Below a servo's output gear, this shaft supports the gear and turns a position sensor. All distances run downward from the gear's lower face. The gear has a blind hole above that face, 1.485 mm across and 2.7 deep, with a countersink that leaves the first 0.2 mm without grip. A loose gear with a 1.52 mm bore spins on the shaft from 0.1 to 3.5 mm, at up to 970 rpm. A bronze bush with the same bore supports it from 3.7 to 8.9 mm and presses on it with up to 51 N at its upper edge. The sensor's plastic rotor has a through hole from 9.3 to 13.6 mm: D-shaped, 1.5 mm round and 1.16 across the flat. It is pushed on blind from below and must turn without play. The yearly number is 50,000.

Bending decides the material. The bush's 51 N acts 3.9 mm from the gear's grip, and a 1.5 mm round has a section modulus of 0.331 mm³: 51 x 3.9 / 0.331 = 600 MPa. Hardened 100Cr6 carries that and gives the loose gear a hard track. The piece is cropped from wire, hardened, then ground to its final form.

- **Diameter:** 1.5 mm all along, so the same ground face gives 0.015 mm of press in the gear and 0.02 mm of play in bush and loose gear.
- **Length:** 15.5 mm. That is 2.7 in the gear and 12.8 below it, ending inside the sensor's rotor.
- **Flat:** 1.2 mm across and 3.7 long. The rotor's hole is 0.04 mm tighter, which takes out the play.
- **Tip:** a cone 0.8 mm long down to 0.7 mm. It is small enough to lead in the flat as well as the round, since the rotor goes on blind.
- **Upper end:** a 0.1 mm chamfer for pressing in.

The model, in build123d:

```python
"""Centre shaft, upright: z = 0 is its lower tip, 12.8 mm below the gear's lower face."""

from build123d import *

SHAFT_D = 1.5
BREAK = 0.1
SHAFT_L = 15.5
FLAT_ACROSS, FLAT_L = 1.2, 3.7
SHAFT_TIP_D, SHAFT_TIP_L = 0.7, 0.8  # a cone leads both the round and the flat into the potentiometer

with BuildPart() as shaft:
    with BuildSketch(Plane.XZ):
        Polygon((0, 0), (SHAFT_TIP_D / 2, 0), (SHAFT_D / 2, SHAFT_TIP_L), (SHAFT_D / 2, SHAFT_L - BREAK),
                (SHAFT_D / 2 - BREAK, SHAFT_L), (0, SHAFT_L), align=None)
    revolve(axis=Axis.Z)
    with Locations((FLAT_ACROSS - SHAFT_D / 2, 0, 0)):
        Box(SHAFT_D, SHAFT_D, FLAT_L, align=(Align.MIN, Align.CENTER, Align.MIN), mode=Mode.SUBTRACT)

result = shaft.part
```
